The rear body of a small unmanned aircraft is a thin plastic shell in two halves, with a hatch in its back. One frame across the body must hold both halves in shape under that hatch. Heights count from the seam between the halves, widths from the centreline.
- Inside of the shell here: 195 mm wide at the seam, 92 mm deep below it, to the lofted section.
- Two longerons, 6 mm in diameter, end here at 82 mm left and right, 18 mm below the seam.
- The hatch's frame takes up the skin from 28 mm above the seam.
- A shelf 112 mm wide passes through, its underside 44 mm below the seam, with electronics on top.
- No point loads besides those from the longerons.
- 0 to 40 °C, sometimes damp.
- 60 a year.

The frame has to hold a shape and leave the middle free, so it becomes a U. I cut it by laser from 3 mm plywood: light, easy to bond on its edge, and any section costs the same to cut. Against damp it still needs a coat of varnish, with the bonded edges left bare.

The outer edge follows the shell with 0.15 mm left for glue. The band is about 15.6 mm wide, which clears the shelf. Its arms end 19 mm above the seam: high enough to be bonded to both halves, and still below the hatch's frame.

The longerons lie so far in that their holes would leave less than 2 mm of wood beside the opening. Round lugs of 18 mm grow inward there and leave 5.8 mm of wood round each 6.3 mm hole. The 0.3 mm of play takes glue and lets a long tube be threaded through.

CAD program (OpenSCAD, mm):

```openscad
// Rear former.
//
// It lies flat: the solid's x runs across the body from the centreline, and its y is the body's height z, with the seam at 280.

$fn = 96;

HULL = [  // y, half width, belly, back, fullness of the section, keenness of the chine
    [-520, 34, 263, 331, 2.0, 0], [-480, 50, 234, 342, 2.2, 0.18], [-430, 68, 197, 352, 2.35, 0.28],
    [-350, 87, 160, 363, 2.45, 0.32], [-250, 100, 140, 369, 2.45, 0.32], [-150, 105, 134, 368, 2.45, 0.32],
    [-50, 106, 141, 364, 2.45, 0.32], [50, 106, 160, 359, 2.45, 0.3], [200, 102, 181, 350, 2.4, 0.24],
    [400, 89, 198, 335, 2.35, 0.16], [600, 65, 220, 319, 2.3, 0.12], [800, 40, 245, 309, 2.25, 0.1],
    [950, 22, 261, 304, 2.15, 0.1], [1046, 8, 271, 298, 2.1, 0.1]];
WING_NOSE = -80;  // the chine lies in the plane of the wing's chord, and the two shells meet on it
WING_Z = 289;
INCIDENCE = 1.5;
HULL_WALL = 1.2;
SKIN_BOND = 0.15;
SEAT_DEPTH = HULL_WALL + SKIN_BOND;
REAR_FORMER = [264, 100, 299];  // its front face, where it ends below and above
FORMER_T = 3;
FORMER_W = 17;
LONGERON_X = 82;
LONGERON_Z = 262;
LONGERON_D = 6;
LUG_D = 18;
ROOT_X = 168;
FIT = 0.3;
SECTION_STEPS = 32;  // per half of a section
ARC_STEPS = 8;

function rate(rows, i) = (rows[i + 1] - rows[i]) / (rows[i + 1][0] - rows[i][0]);

function slope(rows, i) =
    let (a = rate(rows, max(i - 1, 0)), b = rate(rows, min(i, len(rows) - 2)))
    [for (j = [0:len(a) - 1]) a[j] * b[j] > 0 ? 2 * a[j] * b[j] / (a[j] + b[j]) : 0];

// The row at a station, on curves that pass through the given rows and never overshoot them.
function blend(rows, at) =
    let (
        k = max([0, for (i = [0:len(rows) - 2]) if (rows[i][0] <= at) i]),
        h = rows[k + 1][0] - rows[k][0],
        t = (at - rows[k][0]) / h
    )
    (1 + 2 * t) * pow(1 - t, 2) * rows[k] + t * pow(1 - t, 2) * h * slope(rows, k)
        + t * t * (3 - 2 * t) * rows[k + 1] + t * t * (t - 1) * h * slope(rows, k + 1);

function chine_z(y) = WING_Z - (y - WING_NOSE) * tan(INCIDENCE);

// A point on the body's skin; angle runs from one chine over the back.
function body_point(y, angle) =
    let (
        row = blend(HULL, y),
        half = row[1], belly = row[2], back = row[3], n = row[4], keen = row[5],
        chine = chine_z(y),
        c = cos(angle),
        s = sin(angle),
        r = pow(pow(abs(c), n) + pow(abs(s), n), -1 / n),
        share = r * abs(s)
    )
    [half * r * c * (1 - keen * share * (1 - share)), y, chine + share * ((s > 0 ? back : belly) - chine)];

// The normal of the skin, along its stations and round each section.
function outward(y, angle, step = 0.001) =
    let (n = cross(body_point(y + step, angle) - body_point(y - step, angle),
                   body_point(y, angle + step) - body_point(y, angle - step)))
    n / norm(n);

// The point [x, z] of a section that lies so deep under the skin.
function hull_point(y, angle, depth) =
    let (
        normal = outward(y, angle),
        flat = [normal[0], 0, normal[2]],
        point = body_point(y, angle) - flat * (depth / (flat * flat))
    )
    [point[0], angle % 180 == 0 ? chine_z(y) : point[2]];

function nearer(a, b, centre) = norm(a - centre) <= norm(b - centre) ? a : b;

// Over the back (1) or under the belly (-1), as small as the body is anywhere in a former's thickness.
function former_half(y, side, depth) =
    [for (k = [0:SECTION_STEPS])
        let (angle = side * 180 * (side > 0 ? k : SECTION_STEPS - k) / SECTION_STEPS)
        nearer(hull_point(y, angle, depth), hull_point(y + FORMER_T, angle, depth), [0, chine_z(y)])];

// An arc through three points, without its last point.
function arc(a, b, c) =
    let (
        u = b - a,
        v = c - a,
        centre = a + [v[1] * (u * u) - u[1] * (v * v), u[0] * (v * v) - v[0] * (u * u)] / (2 * cross(u, v)),
        from = a - centre,
        to = c - centre,
        sweep = atan2(cross(from, to), from * to)
    )
    [for (i = [0:ARC_STEPS - 1])
        let (t = sweep * i / ARC_STEPS)
        centre + [from[0] * cos(t) - from[1] * sin(t), from[0] * sin(t) + from[1] * cos(t)]];

// A chain of arcs through an odd number of points.
function arcs(points) =
    [for (k = [0:2:len(points) - 3]) each arc(points[k], points[k + 1], points[k + 2])];

// The body's section at a former.
module former_face(y, depth) {
    polygon([for (side = [1, -1]) each arcs(former_half(y, side, depth))]);
}

module at_longerons() {
    for (x = [-LONGERON_X, LONGERON_X])
        translate([x, LONGERON_Z])
            children();
}

module opening(y) {
    difference() {
        former_face(y, FORMER_W);
        at_longerons() circle(d = LUG_D);
    }
}

module former(sizes) {
    y = sizes[0];
    low = sizes[1];
    high = sizes[2];
    linear_extrude(height = FORMER_T)
        difference() {
            intersection() {
                former_face(y, SEAT_DEPTH);
                translate([-ROOT_X, low])
                    square([2 * ROOT_X, high - low]);
            }
            opening(y);
            at_longerons() circle(d = LONGERON_D + FIT);
        }
}

former(REAR_FORMER);
```
